We need 6,000 small round collars a year, three for each toy excavator, all alike. Two sit under the heads of M4 socket screws, 7 mm across and 4 high, and press on rubber rings of 12 mm outside diameter. The third is glued to the flat, 15 mm wide tip of the boom, and must keep an M4 lock nut from turning; the nut is 7 mm over flats and 5 mm high. One of the screw-head collars turns inside a 15.5 mm hole. The screws pull with up to 100 N, and a child may add 90 N. Neither heads nor nuts may stand proud, and a key must reach the heads.

One pocket has to suit a round head and a hexagonal nut. A hexagon 7.1 mm over flats does both: the nut is keyed on its flats and the 7 mm head drops in. It is 5 mm deep, so the nut ends flush and the head lies 1 mm below the face.

The collar is maple, turned from rod to 15 mm, which matches the boom's tip and runs free in the 15.5 mm hole. It covers the rubber ring fully. At 8 mm thick it keeps a 3 mm floor under the pocket. A pull of 190 N shears that floor at 190 / (π × 7 × 3) = 2.9 MPa, well within maple's strength along its grain.

About 3.4 mm of wood is left outside the hexagon's corners. The screw's hole is 4.2 mm, and both rims are chamfered by 0.5 mm. Since all three are alike, one set-up and one broach make the lot.

CAD program (CadQuery, mm):

```python
"""Collar."""

import math

import cadquery as cq

PIN_CHAMFER = 0.5
NUT_AF = 7
NUT_H = 5
SCREW_HOLE, NUT_POCKET = 4.2, NUT_AF + 0.1
COLLAR_D, COLLAR_T = 15, 8


def rod(diameter, length):
    return (
        cq.Workplane("XY")
        .circle(diameter / 2)
        .extrude(length)
        .edges("%CIRCLE")
        .chamfer(PIN_CHAMFER)
    )


nut_pocket = (
    cq.Workplane("XY", origin=(0, 0, COLLAR_T))
    .polygon(6, NUT_POCKET / math.cos(math.pi / 6))
    .extrude(-NUT_H)
)

collar = (
    rod(COLLAR_D, COLLAR_T)
    .faces(">Z")
    .workplane(origin=(0, 0, COLLAR_T))
    .hole(SCREW_HOLE)
    .cut(nut_pocket)
)

result = collar
```
